Behind the reducer of a robot joint we need a cover that keeps the grease in and carries the motor shaft's rear bearing. Datum: the reducer's rear face, z toward the motor.

The reducer is Ø110. Twelve M4 screws on radius 51 come through it and through your part into the housing, whose bore is also Ø110. Inside radius 44 the reducer's face is a thin diaphragm that flexes as it runs, and nothing may touch it there.

The bearing is sealed, 30 × 47 × 9, and lies from z −7 to z 2. A spring pushes it toward the motor with 130 N. Its centre is set by the reducer's turning hub, not by the housing. The room inside the reducer is free up to radius 30 beside the bearing. The stator begins at z 4.5.

Yearly need: 3,000.

The bearing seat and the clamped faces must run true to each other, so I turn the cover from 6061-T6 bar and then drill it.

It is a disc 4 mm thick, with a hub that reaches 7 mm into the reducer. The bearing sits tight in the hub, 0.01 mm under its diameter, and a lip 2 mm thick at the motor end takes the spring's 130 N.

Two parts can't both set the centre. The rim is therefore 0.05 mm smaller in radius than the housing's bore, and the screw holes are Ø4.5. The cover finds its place on the turning hub before the screws are tightened.

From radius 26.8 to 44 the face is cut back by 1 mm, clear of the flexing diaphragm. Outside that, an O-ring in a groove at radius 46.25 seals the grease, inside the ring of screws.

The model, in CadQuery:

```python
"""Large input cover. Closes the reducer's grease room and carries the rear bearing. It finds its centre on the turning wave generator before the screws are tightened.
Drawn in the joint's frame: z runs toward the motor, and the reducer's rear face lies at z = -26."""

import cadquery as cq

out = -70
# strain wave reducer, size 25
reducer_r, reducer, brim_r, screw = 55, 24, 44, 4
reducer_screw_r = 51
flange, cover, relief, cover_ring_r, bearing = 6, 4, 1, 46.25, (30, 47, 9)

cover_float = 0.05
bearing_fit = 0.005  # on the radius: the rear bearing sits so tight (K7), the front one so loose (H7)
lead_in = 0.5
spigot = 9
reducer_screws = 12
ring_groove = 2
ring_depth = 1.2
CLEARANCE = {2: 2.4, 3: 3.4, 4: 4.5, 5: 5.5, 10: 11}

floor = out + spigot + 0.5  # the socket's floor
output = floor + flange  # the reducer's output face
race = output + screw + 0.5  # the underside of its outer ring
shoulder = race + reducer + cover
rear_bearing = shoulder - cover / 2 - bearing[2]

seat, under, r = bearing[1] / 2 - bearing_fit, shoulder - cover, reducer_r - cover_float

body = (
    cq.Workplane("XZ")
    .polyline([
        (seat, rear_bearing + lead_in),
        (seat + lead_in, rear_bearing),
        (seat + 3 - lead_in, rear_bearing),
        (seat + 3, rear_bearing + lead_in),
        (seat + 3, under),
        (r - 0.3, under),
        (r, under + 0.3),
        (r, shoulder - lead_in),
        (r - lead_in, shoulder),
        (seat - 1.6 + 0.3, shoulder),
        (seat - 1.6, shoulder - 0.3),
        (seat - 1.6, rear_bearing + bearing[2]),
        (seat, rear_bearing + bearing[2]),
    ])
    .close()
    .revolve(360, (0, 0, 0), (0, 1, 0))
)

underside = cq.Workplane("XY", origin=(0, 0, under))

# Between these radii the cover stays clear of the flexspline's diaphragm.
cover_relief = underside.circle(brim_r).circle(bearing[1] / 2 + 3.3).extrude(relief)

groove = (
    underside
    .circle(cover_ring_r + ring_groove / 2)
    .circle(cover_ring_r - ring_groove / 2)
    .extrude(ring_depth)
)

holes = (
    underside
    .polarArray(reducer_screw_r, 180 / reducer_screws, 360, reducer_screws)
    .circle(CLEARANCE[screw] / 2)
    .extrude(cover)
)

result = body.cut(cover_relief).cut(groove).cut(holes)
```
